- Frames and holds the lens module in the nose of a drone's camera; 40,000 a year.
- Datum: lens axis and the housing's front face.
- The housing is split level with the axis. Its front opening is 30.2 mm across. Behind it runs a groove 32.4 mm across and 1.6 wide, starting 1.2 mm back.
- The groove's rear rib has an inner radius of 14.5 mm, and a 3.3 mm gap at the bottom.
- Lens module: barrel 12 mm across and 3.6 long, 7 mm glass, on a 14 mm square holder; 2 g. It must sit on the axis and never turn, or the picture tilts.
- The front takes knocks and shows in every product view.

The split housing can trap a flange, so no screws are needed at the front. The flange is 32 mm across and 1.2 mm thick, and drops into the groove before the halves close. A key at the bottom, 3 mm wide and 1.8 long, enters the gap in the rib and keeps the bezel level to within about a degree.

The rim is 30 mm across and stands 4.5 mm ahead of the housing, so it meets a knock before the glass does. Inside, a sleeve of 12.15 mm bore centres the barrel, with room for glue. The barrel stops against the back of the face. Being round, it can turn until the glue sets, so a jig must hold the module's square holder true to the key, or the picture tilts. The glass looks out through a 7.4 mm hole, flared outward so that it doesn't crop the view, at the bottom of a ring sunk by 0.8 mm.

It is ABS, moulded hollow behind the face with walls of about 1.2 mm, then chromed. The whole shape draws along the lens axis.

The part in CadQuery (millimetres):

```python
"""Bezel. Along z, face up, the camera's underside towards -y; its flange is trapped between the halves of the camera.
The origin is on the lens axis at the flange's back, 2.6 mm behind the housing's front face."""

import math
import cadquery as cq

THIN = 1.2  # wall of the small mouldings
DRAFT = 1
CLEAR = 0.2  # between mouldings that slip together
GLUE = 0.15
BEZEL_D, BEZEL_FACE_Y, BEZEL_FLANGE_D, BEZEL_FLANGE_Y, BEZEL_CHAMFER = 30, -36, 32, -30.1, 1
BEZEL_KEY_W, BEZEL_KEY_L = 3, 1.8
EYE_D, EYE_DEPTH, EYE_HOLE_D = 12.5, 0.8, 7.4  # the sunk ring round the lens
LENS_BARREL_D = 12
LENS_BARREL_L = 3.6

face, r, bore = BEZEL_FLANGE_Y + THIN - BEZEL_FACE_Y, BEZEL_D / 2, (LENS_BARREL_D + GLUE) / 2
eye = face - EYE_DEPTH
sleeve = eye - THIN - LENS_BARREL_L + CLEAR
outline = [
    (r - THIN, 0), (BEZEL_FLANGE_D / 2, 0), (BEZEL_FLANGE_D / 2, THIN), (r, THIN),
    (r - 0.1, face - BEZEL_CHAMFER), (r - 0.1 - BEZEL_CHAMFER, face),
    (EYE_D / 2 + 0.2, face), (EYE_D / 2, eye), (EYE_HOLE_D / 2 + 0.6, eye),
    (EYE_HOLE_D / 2, eye - 0.6), (EYE_HOLE_D / 2, eye - THIN),
    (bore, eye - THIN), (bore, sleeve + 0.4), (bore + 0.3, sleeve), (bore + THIN, sleeve),
    (bore + THIN + 0.1, face - THIN),
    (r - THIN - 0.8, face - THIN), (r - THIN - 0.1, face - THIN - 0.7),
]
bezel = cq.Workplane("XZ").polyline(outline).close().revolve(360, (0, 0, 0), (0, 1, 0))

# keeps the camera module from turning
key_l = THIN + 0.2
grow = BEZEL_KEY_L * math.tan(math.radians(DRAFT))
key = (
    cq.Workplane("XY", origin=(0, -r, -BEZEL_KEY_L))
    .rect(BEZEL_KEY_W, key_l)
    .workplane(offset=BEZEL_KEY_L)
    .rect(BEZEL_KEY_W + 2 * grow, key_l + 2 * grow)
    .loft(ruled=True)
)

result = bezel.union(key)
```
